A reducer steers a drive wheel by turning a small gear against a large fixed one. Design the small gear. Heights are from the upper face of the plate between them.

- Fixed gear: 87 external teeth of module 3, 20°, profile shift −0.5, from 4.5 to 37.5 high. Centres are 168 mm apart.
- Reducer shaft: 22 mm thick, from a shoulder at −6 to its tip at 30, with a 6 × 6 × 32 key and an M8 thread in its end.
- The plate is 10 mm thick, with a 44 mm hole round the shaft.
- The chassis is 40.5 up; nothing may touch it, fastening included.
- Torque: 138 N m rated, 276 at peak, reversing.
- Open to dust, greased. It goes on from above. 200 a year.

Centres of 168 mm leave 25 teeth of module 3. A shift of +0.5 answers the fixed gear's −0.5 and thickens the roots of the smaller gear, whose teeth work 3.5 times as often.

At peak the teeth carry 276 / 0.0375 = 7.4 kN over a face of 33 mm, or 74 MPa nominal. The load reverses and dust gets in, so I use 16MnCr5, hobbed and case-hardened. The same load twists the plate and so shifts toward the teeth's ends. Straight teeth would then bear on an edge, so these are hobbed with a crown of 0.02 mm: each flank falls away by that much from its middle to its ends. The model leaves out so fine a curve and gives it as a note beside the tooth data.

Reversing loads would work a loose key back and forth. The bore is therefore ground to 21.97 mm and shrunk on the shaft, with the key as a second hold.

The toothed part is 84 mm across and can't enter the plate's hole. A hub 40 mm across reaches through it to the shaft's shoulder, 2 mm clear all round. On top, a well 32 mm across and 7 mm deep takes the end fastening below the teeth's upper face, 3 mm short of the chassis. Its floor lies 0.5 mm above the shaft's tip, so that the screw clamps the gear and not the shaft.

The model, in CadQuery:

```python
"""Steering pinion."""

import cadquery as cq
from math import acos, cos, degrees, pi, radians, sin, tan

PRESS = 0.015
LEAD_IN = 0.5
ROOT = 0.5
SLEW_FOOT = 4.5
SLEW_TEETH_TOP = 37.5
TOOTH_EDGE = 1.5
# Drawn straight, the teeth are hobbed with a crown of 0.02 on each flank, which eases the load off their ends when the plate twists
MODULE = 3
TEETH = 25
SHIFT = 0.5
THINNED = 0.08
ADDENDUM = 1
DEDENDUM = 1.25
PITCH_R = MODULE * TEETH / 2
TIP_R = PITCH_R + MODULE * (ADDENDUM + SHIFT)
ROOT_R = PITCH_R - MODULE * (DEDENDUM - SHIFT)
REDUCER_SHAFT_R = 11
REDUCER_COLLAR = -6
PINION_HUB_R = 20
PINION_SEAT = 30.5
PINION_WELL_R = 16
PINION_KEY = (6, 6, 32, 3.5)


def polar(radius, angle):
    return radius * cos(radians(angle)), radius * sin(radians(angle))


def flank(tip):
    """One flank from root to tip, as (radius, degrees from the tooth's middle)."""
    press = radians(20)
    base = PITCH_R * cos(press)
    start = max(ROOT_R, base)
    width = MODULE * (pi / 2 + 2 * SHIFT * tan(press)) - THINNED
    points = []
    for share in (0, 0.12, 0.35, 0.65, 1):
        radius = start + (tip - start) * share
        roll = acos(min(base / radius, 1))
        points.append((radius, degrees(width / PITCH_R / 2 + tan(press) - press - tan(roll) + roll)))
    return points


def tooth_gaps(low, high):
    """The gaps between the teeth, as a ring to cut from the blank."""
    past = TIP_R + 0.1 * MODULE
    side, step = flank(past), 360 / TEETH
    foot = side[0][1]
    gaps = cq.Workplane("XY", origin=(0, 0, low)).circle(TIP_R + MODULE).moveTo(*polar(ROOT_R, -foot))
    for angle in (step * k for k in range(TEETH)):
        up = [polar(r, angle - a) for r, a in side]
        down = [polar(r, angle + a) for r, a in side[::-1]]
        gaps = (
            gaps.spline(up[1:], includeCurrent=True)
            .threePointArc(polar(past, angle), down[0])
            .spline(down[1:], includeCurrent=True)
            .threePointArc(polar(ROOT_R, angle + step / 2), polar(ROOT_R, angle + step - foot))
        )
    return gaps.close().extrude(high - low)


bore = REDUCER_SHAFT_R - PRESS
blank = (
    cq.Workplane("XZ")
    .moveTo(bore, REDUCER_COLLAR + LEAD_IN)
    .lineTo(bore + LEAD_IN, REDUCER_COLLAR)
    .lineTo(PINION_HUB_R - LEAD_IN, REDUCER_COLLAR)
    .lineTo(PINION_HUB_R, REDUCER_COLLAR + LEAD_IN)
    .lineTo(PINION_HUB_R, SLEW_FOOT - ROOT)
    .tangentArcPoint((ROOT, ROOT))
    .lineTo(TIP_R - TOOTH_EDGE, SLEW_FOOT)
    .lineTo(TIP_R, SLEW_FOOT + TOOTH_EDGE)
    .lineTo(TIP_R, SLEW_TEETH_TOP - TOOTH_EDGE)
    .lineTo(TIP_R - TOOTH_EDGE, SLEW_TEETH_TOP)
    .lineTo(PINION_WELL_R + LEAD_IN, SLEW_TEETH_TOP)
    .lineTo(PINION_WELL_R, SLEW_TEETH_TOP - LEAD_IN)
    .lineTo(PINION_WELL_R, PINION_SEAT + ROOT)
    .tangentArcPoint((-ROOT, -ROOT))
    .lineTo(bore + LEAD_IN, PINION_SEAT)
    .lineTo(bore, PINION_SEAT - LEAD_IN)
    .close()
    .revolve(360, (0, 0, 0), (0, 1, 0))
)

# A DIN 6885 keyway through the hub, on its +X side
keyway_reach = REDUCER_SHAFT_R - PINION_KEY[3] + PINION_KEY[1] + 0.3
keyway = cq.Workplane("XY", origin=(0, 0, REDUCER_COLLAR)).box(
    keyway_reach, PINION_KEY[0], PINION_SEAT - REDUCER_COLLAR, centered=(False, True, False)
)

result = blank.cut(keyway).cut(tooth_gaps(SLEW_FOOT, SLEW_TEETH_TOP))
```
